Heat sink for the output rectifiers of a server power module, two per module, 40,000 a year. One part must serve both places.

Datum: the board's upper face, at the middle of the sink's length, on the line of its two board screws. Up to five insulated TO-220 packages sit on its left face, 2.5 to the left of the datum, at -27, -15, -3, 9 and 21 along the air flow. Their M3 screws are 19.25 up, and the packages reach 22.6 up. The board has screw holes on the centreline at -15 and 15. The lid's underside is 33.9 up, and the lid has countersunk M3 holes above the centreline at -23 and 25; the sink should carry the lid there.

There is room for 9 to the left and 11 to the right, and 70 along the flow. Above 26 up there is only 9 to the right, as a side screw of the lid ends there. The fuller sink gets 22 W in a forced air stream that enters the module at 35 °C, reaches the sinks at about 43 °C and leaves at 54 °C. Keep it under 90 °C, since a thermostat trips at 100 °C.

The section is the same along the whole length, and that calls for an extrusion: 6063 aluminium, sawn to 69 mm, drilled and tapped.

A 5 mm web stands on the board and is thick enough for M3 threads in its foot and top. It is 33.9 mm high, so the lid lies on it and is screwed down. The left face stays flat up to 23.6 mm for the packages. Above them, three fins reach out to both sides, and five longer ones run down the back. The fins are 1.3 mm thick with gaps of 2.7 mm. The longest is 8 mm deep, three gap widths, about what an extrusion die stands.

The holes for the package screws go right through the web and run out between two back fins, so there are no blind holes to tap there. The gap is 2.7 mm and the tap 3 mm, so it grazes both fins by 0.15 mm, which does no harm once the burrs are brushed off.

About 195 mm of free outline x 69 mm, plus the two sawn ends, is 0.0140 m², with the packages' fronts counted for the face they cover. At an assumed 40 W/m²K, 22 W gives a rise of 39 K over the air beside the sink, which averages 48.5 °C. So the sink reaches about 88 °C, to be tested. With four long fins on the back and a length of 66 mm it would have 0.0124 m² and a rise of 44 K, reach about 93 °C and miss the 90 °C by 3 K. Hence the fifth long fin, and a length that leaves only 1 mm of the room along the flow.

The model, in CadQuery:

```python
"""Output sink."""

import cadquery as cq

HEIGHT = 41.5
T = 1
UNDER = HEIGHT - T
SINK_HOLE = 4.1
BOARD_T = 1.6
BOARD_Z = 5
TOP = BOARD_Z + BOARD_T
WEB, SINK_H, FIN_T, FIN_PITCH = 5, UNDER - TOP, 1.3, 4
BACK_FINS, BACK_REACH, HEAD_FINS, HEAD_REACH = 5, 10.5, 3, 8.5
FIN_Z = [SINK_H - k * FIN_PITCH for k in reversed(range(BACK_FINS + HEAD_FINS))]  # their upper faces
OUTPUT_L = 69
OUTPUT_FEET = (-15, 15)
OUTPUT_TOPS = (-23, 25)
OUTPUT_SEATS = [-27 + 12 * k for k in range(5)]  # the left sink uses the first two
SEAT_Z, SINK_THREAD = FIN_Z[3] + (FIN_PITCH - FIN_T) / 2, 7.5  # the seats' holes run out between two fins


def mirrored(points):
    """A right half and its mirror image."""
    return points + [(-u, v) for u, v in reversed(points)]


def sink_outline(fins):
    """A sink's section in x, z."""
    fin = lambda z, reach: [(WEB / 2, z - FIN_T), (reach, z - FIN_T), (reach, z), (WEB / 2, z)]
    back = [point for z in fins[:BACK_FINS] for point in fin(z, BACK_REACH)]
    head = [point for z in fins[BACK_FINS:] for point in fin(z, HEAD_REACH)][:-1]
    return [(-WEB / 2, 0), (WEB / 2, 0), *back, *mirrored(head)]


fins = FIN_Z
length = OUTPUT_L
seats = OUTPUT_SEATS
feet = OUTPUT_FEET
tops = OUTPUT_TOPS

bar = (
    cq.Workplane("XZ", origin=(0, length / 2, 0))
    .polyline(sink_outline(fins))
    .close()
    .extrude(length)
)

# the fins' tips, their roots and the foot of the web
bar = bar.edges("|Y").filter(lambda e: abs(e.Center().x) > HEAD_REACH - 0.1).fillet(0.6)
bar = bar.edges("|Y").filter(lambda e: abs(e.Center().x) < WEB / 2 + 0.1 and e.Center().z > 1).fillet(1)
bar = bar.faces("<Z").edges("|Y").fillet(0.4)

# seats, drilled through the web from the left
bar = (
    bar.copyWorkplane(cq.Workplane("ZY", origin=(-WEB / 2, 0, SEAT_Z)))
    .pushPoints([(0, y) for y in seats])
    .hole(3, WEB + 2)
)

# feet, drilled from below
bar = (
    bar.copyWorkplane(cq.Workplane("YX"))
    .pushPoints([(y, 0) for y in feet])
    .hole(3, SINK_THREAD)
    .pushPoints([(y, 0) for y in feet])
    .hole(2.5, SINK_THREAD + 1.5)
)

# room for the screw's head, so that it clamps the cover
bar = (
    bar.copyWorkplane(cq.Workplane("XY", origin=(0, 0, SINK_H)))
    .pushPoints([(0, y) for y in tops])
    .cskHole(3, SINK_HOLE, 90, SINK_THREAD)
    .pushPoints([(0, y) for y in tops])
    .hole(2.5, SINK_THREAD + 1.5)
)

result = bar
```
